One grip of a lifting tool carries two air valves beside the hand, and this part holds them on the grip's bar. Distances run outward from its inner end; heights count from the bar's axis.

- Bar: 22 mm diameter, with 51 mm of it free.
- Valves: two M10 × 1 cartridges, 26 mm apart, facing down, 16 mm heads. A 6.9 mm nose carries an O-ring 12.3 to 13.6 mm behind the head's seat. Supply enters behind that ring, the outlet lies ahead of it.
- One shared supply and two outlets, for M5 fittings, at 6 bar.
- On top, at height 22: a paddle unit on two M5 screws, 31 mm out, 13 mm either side of the axis.
- On the side away from the operator, 25 mm from the axis: a bracket on two M5 screws at 7 and 19 mm, height −20.
- Ten a year.

Holding and piping the valves in one body saves separate manifolds, so the block is milled from 6061 and drilled from five sides. It measures 50 by 50 by 68 mm, and its length just fits the free bar.

Each cavity is stepped. The thread is 6 mm deep, a 9 mm chamber follows, and a reamed 7 mm bore seals the nose. The bore is narrower than the thread, so the O-ring passes in undamaged.

An outlet runs from each chamber to the inner end. One cross drilling, 17.5 mm above the lower face, feeds both cavities behind their O-rings. The cavities end 15 mm below the bar's bore.

The 22.2 mm bore slides over the bar, and two M6 set screws, 32 mm apart, lock it from the operator's side.

The part in CadQuery (millimetres):

```python
"""Switch block."""

import cadquery as cq

LEAD_IN = 0.5
PITCH = {4: 0.7, 5: 0.8, 6: 1, 8: 1.25, 10: 1.5, 12: 1.75}  # ISO metric coarse
TAP_DRILL = {4: 3.3, 5: 4.2, 6: 5, 8: 6.8, 10: 8.5, 12: 10.2}
GRIP_BORE = 22.2
BLOCK_W, VALVE_ROWS = 50, (-13, 13)
CAVITY_M, CAVITY_PITCH, CAVITY_THREAD = 10, 1, 6  # stepped cavity of an M10 x 1 cartridge
CHAMBER_D, CHAMBER_DEPTH, OUTLET_DEPTH = CAVITY_M - CAVITY_PITCH, 11, 8.5
SEAL_BORE, SEAL_LEAD_ANGLE, CAVITY_DEPTH, GALLERY_DEPTH = 7, 60, 20, 17.5
AIR_DRILL, FITTING_THREAD, GALLERY_L = 4.2, 6, BLOCK_W / 2 + VALVE_ROWS[1]
BLOCK_SCREW_X = 43
BLOCK_THREAD = 10
SWITCH_AT, SWITCH_L, SWITCH_TOP, SWITCH_BOTTOM, SWITCH_VALVE_X = 52, 50, 22, -46, 36
LIFT_BLOCK_AT = 40
SWITCH_SET_SCREWS = [(10, 0), (42, 0)]
STAY_SCREWS = [(7, -20), (19, -20)]


def on_plane(body, name, origin=(0, 0, 0)):
    return body.copyWorkplane(cq.Workplane(name, origin=origin))


def tapped(body, points, d, depth):
    """A chamfered blind thread at each point of the workplane, with its tap drill three pitches deeper."""
    return (
        body.pushPoints(points)
        .cskHole(d, d + 2 * LEAD_IN, 90, depth)
        .pushPoints(points)
        .hole(TAP_DRILL[d], depth + 3 * PITCH[d])
    )


def valve_ways(body, x, face):
    """Two cartridge cavities at x in the bottom face at that height, an outlet from each to the end x = 0, and one supply gallery from the side.
    The reamed seal bore lies deeper in than the thread and the outlet and is narrower, so the cartridge's O-ring passes them free."""
    cavities = [(y, x) for y in VALVE_ROWS]  # YX plane: local x along y
    body = (
        on_plane(body, "YX", (0, 0, face))
        .pushPoints(cavities)
        .cskHole(CAVITY_M, CAVITY_M + 2 * LEAD_IN, 90, CAVITY_THREAD)
        .pushPoints(cavities)
        .hole(CHAMBER_D, CHAMBER_DEPTH)
    )
    body = (
        on_plane(body, "YX", (0, 0, face + CHAMBER_DEPTH))
        .pushPoints(cavities)
        .cskHole(SEAL_BORE, SEAL_BORE + 2 * LEAD_IN, SEAL_LEAD_ANGLE, CAVITY_DEPTH - CHAMBER_DEPTH)
    )
    outlets = [(face + OUTLET_DEPTH, y) for y in VALVE_ROWS]  # ZY plane: local x along z
    body = (
        on_plane(body, "ZY")
        .pushPoints(outlets)
        .cskHole(5, 5 + 2 * LEAD_IN, 90, FITTING_THREAD)
        .pushPoints(outlets)
        .hole(AIR_DRILL, x)
    )
    gallery = [(x, face + GALLERY_DEPTH)]
    return (
        on_plane(body, "XZ", (0, -BLOCK_W / 2, 0))
        .pushPoints(gallery)
        .cskHole(5, 5 + 2 * LEAD_IN, 90, FITTING_THREAD)
        .pushPoints(gallery)
        .hole(AIR_DRILL, GALLERY_L)
    )


SWITCH_TOP_HOLES = [(LIFT_BLOCK_AT + BLOCK_SCREW_X - SWITCH_AT, y) for y in VALVE_ROWS]

block = cq.Workplane("XY", origin=(0, 0, SWITCH_BOTTOM)).box(
    SWITCH_L, BLOCK_W, SWITCH_TOP - SWITCH_BOTTOM, centered=(False, True, False)
)
block = on_plane(block, "ZY").pushPoints([(0, 0)]).cskHole(GRIP_BORE, GRIP_BORE + 2 * LEAD_IN, 90)
block = valve_ways(block, SWITCH_VALVE_X, SWITCH_BOTTOM)
block = tapped(on_plane(block, "XY", (0, 0, SWITCH_TOP)), SWITCH_TOP_HOLES, 5, BLOCK_THREAD)
block = (
    on_plane(block, "XZ", (0, -BLOCK_W / 2, 0))
    .pushPoints(SWITCH_SET_SCREWS)
    .cskHole(6, 6 + 2 * LEAD_IN, 90, BLOCK_W / 2)
)
block = tapped(
    on_plane(block, "ZX", (0, BLOCK_W / 2, 0)), [(z, x) for x, z in STAY_SCREWS], 5, BLOCK_THREAD
)

result = block
```
